- The core of a robot's vacuum tool: it joins the tool's frame to the wrist and shares one vacuum line out to four cups.
- Datum: middle of the wrist's mounting face; z points away from the tool.
- Wrist plate: 86 mm square, with four 6.6 mm holes on a 62 mm square.
- The frame hangs on a 10 mm rod along x, at z = -43, which must not turn or slide.
- Clamps on that rod begin at x = ±61 and reach up to z = -27.5; the air inlet's fitting, 15 mm across its corners, passes over the one at the -x end.
- Cup holders fill the space below z = -46, from 21 mm to either side of the rod outward.
- Air: one G1/8 inlet at the -x end; four M5 outlets, two on each long side. Vacuum 0.8 bar.
- Load: 5 kg including the tool, 240 N in an emergency stop, acting 133 mm from the mounting face.
- 300 a year; keep it light.

One milled block of 6061-T6 serves as bracket and manifold, which saves a separate distributor with its hoses.

The upper part is 110 x 80 x 30. Its length stays 6 mm short of the clamps at each end. Four M6 threads, 12 deep, match the wrist's 62 mm square. An emergency stop gives 240 N x 0.133 m = 32 N m, or about 260 N on each of two screws.

Under it, a keel only 22 wide reaches down to z = -56 and carries the rod, so the cup holders fit on both sides. The rod slides into a 10.1 mm bore, and two M6 set screws from below press on it. Alone, they do not surely keep it from turning: an emergency stop twists the rod with 240 N x 0.090 m = 21.6 N m, while two flat-pointed screws that press with 6.5 kN each hold about 2 x 2 x 0.15 x 6500 N x 0.005 m = 19.5 N m by friction. So a 4 x 20 spring pin crosses keel and rod at x = 0, z = -43. The keel has a 4 mm hole for it; the rod's designer is asked for a matching one, drilled at assembly with a long drill through the keel's own, once the set screws are tight. The pin takes 21.6 N m / 0.010 m = 2.2 kN in each shear plane, and stands about 5.6 kN.

The air passage is one 8.8 mm bore from the -x end, at z = -18. Two 4.2 mm cross bores meet it at x = ±42 and open at both sides as M5 ports. The main bore ends blind, so no plug is needed and the only openings are the five ports.

The part in build123d (millimetres):

```python
"""Tool block. Carries the middle rod, and shares the vacuum out to the four cups."""

import math
from collections import namedtuple
from itertools import product as combinations_of
from build123d import *

RIGHT, LEFT, BACK, FRONT, UP, DOWN = (1, 0, 0), (-1, 0, 0), (0, 1, 0), (0, -1, 0), (0, 0, 1), (0, 0, -1)
CUT = Mode.SUBTRACT


def pm(half, about=0):
    """Two values, half to each side."""
    return about - half, about + half


def grid(*coordinates):
    """All points with these x, y and z; each is a number or several."""
    return list(combinations_of(*(c if isinstance(c, (tuple, list)) else (c,) for c in coordinates)))


Thread = namedtuple("Thread", "pitch core clear sink head key")
METRIC = {3: Thread(0.5, 2.5, 3.4, 6.5, 5.5, 2.5), 4: Thread(0.7, 3.3, 4.5, 7.5, 7, 3), 5: Thread(0.8, 4.2, 5.5, 9.5, 8.5, 4),
          6: Thread(1, 5, 6.6, 11, 10, 5), 8: Thread(1.25, 6.8, 9, 14, 13, 6), 16: Thread(2, 14, 18, 26, 24, 14)}
G18 = 9.73
G18_CORE = 8.8
LEAD_IN = 0.5
FLIP_SCREWS = pm(31)
BLOCK_L, BLOCK_W, BLOCK_T, KEEL_W, KEEL_H = 110, 80, 30, 22, 56
GALLERY_X, GALLERY_Z, KEEL_SCREW_X = pm(42), -18, pm(30)
TOOL_ROD = 10
ROD_Z = -43
ROD_PIN = 4  # spring pin 4 x 20, keeps the rod from turning


def slab(x, y, z, mode=Mode.ADD):
    """A box between three pairs of limits."""
    with Locations((sum(x) / 2, sum(y) / 2, sum(z) / 2)):
        Box(abs(x[1] - x[0]), abs(y[1] - y[0]), abs(z[1] - z[0]), mode=mode)


def facing(points, normal):
    return Locations(*[Plane(p, z_dir=normal).location for p in points])


def boss(points, normal, d, height, mode=Mode.ADD):
    with facing(points, normal):
        Cylinder(d / 2, height, align=(Align.CENTER, Align.CENTER, Align.MIN), mode=mode)


def drill(points, normal, d, depth):
    """Holes into the face that looks along normal."""
    boss(points, -Vector(normal), d, depth, CUT)


def seat(points, normal, d, depth):
    """Fitting holes with their lead-in."""
    drill(points, normal, d, depth)
    with facing(points, normal):
        Cone(d / 2, d / 2 + LEAD_IN, LEAD_IN, align=(Align.CENTER, Align.CENTER, Align.MAX), mode=CUT)


def tap(points, normal, m, depth):
    """Blind tapped holes, drilled three pitches deeper than the thread."""
    drill(points, normal, METRIC[m].core, depth + 3 * METRIC[m].pitch)
    drill(points, normal, m, depth)


def outline(corners):
    """A face through corners (u, v) or (u, v, radius)."""
    points, turns = [Vector(c[0], c[1]) for c in corners], []
    for k, corner in enumerate(corners):
        here, radius = points[k], corner[2] if len(corner) > 2 else 0
        back, on = (points[k - 1] - here).normalized(), (points[(k + 1) % len(points)] - here).normalized()
        half = math.radians(back.get_angle(on)) / 2
        turns.append([here + back * (radius / math.tan(half)), here + (back + on).normalized() * (radius / math.sin(half) - radius),
                      here + on * (radius / math.tan(half))] if radius else [here])
    edges = []
    for turn, following in zip(turns, turns[1:] + turns[:1]):
        if len(turn) == 3:
            edges.append(Edge.make_three_point_arc(*turn))
        if (turn[-1] - following[0]).length > 1e-6:
            edges.append(Edge.make_line(turn[-1], following[0]))
    return Face(Wire(edges))


def oblong(u, v, radius=0):
    return [(u[0], v[0], radius), (u[1], v[0], radius), (u[1], v[1], radius), (u[0], v[1], radius)]


def prism(axis, corners, span, mode=Mode.ADD):
    """An outline extruded along an axis. Its corners are (y, z) along x, (x, z) along y and (x, y) along z."""
    plane, way = {"x": (Plane.YZ, RIGHT), "y": (Plane.XZ, BACK), "z": (Plane.XY, UP)}[axis]
    sketch = corners if isinstance(corners, Face) else outline(corners)
    extrude(Pos(Vector(way) * span[0]) * (plane * sketch), amount=span[1] - span[0], dir=way, mode=mode)


with BuildPart() as block:
    prism("z", oblong(pm(BLOCK_L / 2), pm(BLOCK_W / 2), 4), (-BLOCK_T, 0))
    slab(pm(BLOCK_L / 2), pm(KEEL_W / 2), (-KEEL_H, -BLOCK_T))
    seat([(-BLOCK_L / 2, 0, ROD_Z)], LEFT, TOOL_ROD + 0.1, BLOCK_L)
    drill(grid(KEEL_SCREW_X, 0, -KEEL_H), DOWN, 6, KEEL_H + ROD_Z)
    drill([(0, KEEL_W / 2, ROD_Z)], BACK, ROD_PIN, KEEL_W)  # guides the drill through the rod at assembly
    tap(grid(FLIP_SCREWS, FLIP_SCREWS, 0), UP, 6, 12)
    drill([(-BLOCK_L / 2, 0, GALLERY_Z)], LEFT, G18_CORE, BLOCK_L / 2 + GALLERY_X[1] + 4)
    drill([(-BLOCK_L / 2, 0, GALLERY_Z)], LEFT, G18, 8)
    drill(grid(GALLERY_X, BLOCK_W / 2, GALLERY_Z), BACK, METRIC[5].core, BLOCK_W)
    for y, normal in zip(pm(BLOCK_W / 2), (FRONT, BACK)):
        drill(grid(GALLERY_X, y, GALLERY_Z), normal, 5, 6)

result = block.part
```
